A pad gives the hand its hold on each curved handle of a pair of welding pliers.

- Datum: the crown of the handle's centreline is (0, 0), with y toward the head and x outward. The centreline is an arc of 135 mm radius about (−135, 0).
- The handle is a hard thermoplastic elastomer sleeve, 13.6 mm wide and 13.5 mm thick, with 5.5 mm corners. From y = 23.4 toward the head it swells: at y = 32.7 it is 14.2 mm wide and 14.2 mm thick, with 5.2 mm corners, and its middle lies 0.5 mm inward of the centreline.
- The pad fills a recess 1.2 mm deep round its outer side. Seen from the flat face, the recess's long edge passes through (−1.5, 21.7), (0.9, 1.5) and (0, −16.8). Its ends slant outward from there toward (8.2, 33.5) and (8.2, −21.5).
- The pad's skin must run flush into the sleeve's, and its edges must not lift.
- It takes a 500 N squeeze in oily gloves.
- Shut, the tool may be 55 mm wide, and the crown lies 19.8 mm from its midline, so the handle may reach no further than x = 7.7.
- Two per tool: 200,000 a year.

Oily gloves need a soft surface with relief, and edges that cannot lift need a bond rather than a fit. The pad is therefore a soft grade of TPE, moulded straight into the recess as a second shot. It fuses to the sleeve, which is of the same family.

It is about 1.2 mm thick and continues the sleeve's rounded section, so the hand feels no step.

Round studs of 0.55 mm radius stand half out of the skin. They are low, round and soft, so they strip from the cavity even where they lie across its pull. Nine lines run along the bow, 1.7 mm apart, with studs every 1.5 mm. The outermost lines stop sooner at the head end, where the pad's end slants. The studs at the crown reach x = 7.35 mm, inside the limit of 7.7.

The model, in FreeCAD:

```python
"""Grip pad. The origin is the pliers' pivot; the brief's datum, the crown, lies at BOW_CROWN."""

import math
import FreeCAD as App
import Part
from FreeCAD import Vector

BOW_R, BOW_CROWN = 135, (19.8, -83.5)
BOW_AXIS = (BOW_CROWN[0] - BOW_R, BOW_CROWN[1])  # parallel to z
GRIP_THICK, COLLAR_THICK = 13.5, 16
GRIP = (13.6, GRIP_THICK, 5.5)  # width, thickness, corner radius
SECTIONS = [*[(angle, 0, GRIP) for angle in range(-14, 11, 4)],  # angle, shift outward, section
            (14, -0.5, (14.2, 14.2, 5.2)), (17, -0.6, (15.8, 15.2, 4.5)),
            (20, 0, (18.2, 15.9, 3.5)), (23, 1, (20.8, COLLAR_THICK, 3))]
PAD_EDGE, PAD_ENDS = [(18.3, -61.8), (20.7, -82), (19.8, -100.3)], [(28, -105), (28, -50)]
PAD_DEPTH = 1.2
STUD_R, STUD_STEP, STUD_GAP = 0.55, 0.6, 1.7  # the step is in degrees along the bow
STUD_FIRST, STUD_LAST = -12, [18, 18, 18, 17, 16]  # steps from the crown; the side lines end sooner


def station(angle):
    """The plane square to the bow: its x points outward and its y up."""
    c, s = math.cos(math.radians(angle)), math.sin(math.radians(angle))
    return App.Placement(Vector(BOW_AXIS[0] + BOW_R * c, BOW_AXIS[1] + BOW_R * s, 0),
                         App.Rotation(Vector(c, s, 0), Vector(0, 0, 1), Vector(s, -c, 0)))


def rounded_rectangle(width, thickness, radius):
    """A wire in the XY plane, centred on the origin."""
    plane = Part.makePlane(width, thickness, Vector(-width / 2, -thickness / 2, 0))
    corners = [vertex.Point for vertex in plane.OuterWire.OrderedVertexes]
    edges = []
    for i in range(4):
        before, corner, after = corners[i], corners[(i + 1) % 4], corners[(i + 2) % 4]
        arriving = (corner - before).normalize() * radius
        leaving = (after - corner).normalize() * radius
        start, end = corner - arriving, corner + leaving
        middle = start + leaving + (arriving - leaving) * math.sqrt(0.5)
        edges += [Part.makeLine(before + arriving, start),
                  Part.Arc(start, middle, end).toShape()]
    return Part.Wire(edges)


def grip_body():
    """The outside of sleeve and pad together, without the studs."""
    sections = []
    for angle, shift, (width, thickness, radius) in SECTIONS:
        wire = rounded_rectangle(width, thickness, radius)
        wire.Placement = station(angle) * App.Placement(Vector(shift, 0, 0), App.Rotation())
        sections.append(wire)
    return Part.makeLoft(sections, True, False, False, 8)


def pad_zone():
    """The part of the grip's skin that is soft."""
    width, thickness, radius = GRIP
    inside = rounded_rectangle(width - 2 * PAD_DEPTH, thickness - 2 * PAD_DEPTH, radius - PAD_DEPTH)
    inside.Placement = station(SECTIONS[0][0])
    core = Part.Face(inside).revolve(
        Vector(*BOW_AXIS, 0), Vector(0, 0, 1), SECTIONS[-1][0] - SECTIONS[0][0])
    edge = [Vector(x, y, -GRIP_THICK) for x, y in PAD_EDGE]
    ends = [Vector(x, y, -GRIP_THICK) for x, y in PAD_ENDS]
    outline = Part.Wire([
        Part.Arc(*edge).toShape(),
        Part.makeLine(edge[2], ends[0]),
        Part.makeLine(ends[0], ends[1]),
        Part.makeLine(ends[1], edge[0]),
    ])
    return Part.Face(outline).extrude(Vector(0, 0, 2 * GRIP_THICK)).cut(core)


def stud_places():
    """Lines of studs along the bow, evenly spaced round the section's outer side."""
    width, thickness, radius = GRIP
    flat = thickness / 2 - radius  # from the middle of the outer side to its corner arc
    along = Vector(0, 0, 1)
    places = []
    for line in range(1 - len(STUD_LAST), len(STUD_LAST)):
        run = abs(line) * STUD_GAP
        turn = max(0, run - flat) / radius
        x = width / 2 - radius + radius * math.cos(turn)
        y = math.copysign(min(run, flat) + radius * math.sin(turn), line)
        spot = Vector(x, y, 0)
        outward = App.Placement(spot, App.Rotation(along, spot.cross(along), spot))
        places += [station(k * STUD_STEP) * outward
                   for k in range(STUD_FIRST, STUD_LAST[abs(line)] + 1)]
    return places


studs = []
for place in stud_places():
    stud = Part.makeSphere(STUD_R)
    stud.Placement = place
    studs.append(stud)

result = grip_body().common(pad_zone()).fuse(Part.makeCompound(studs))
Part.show(result)
```
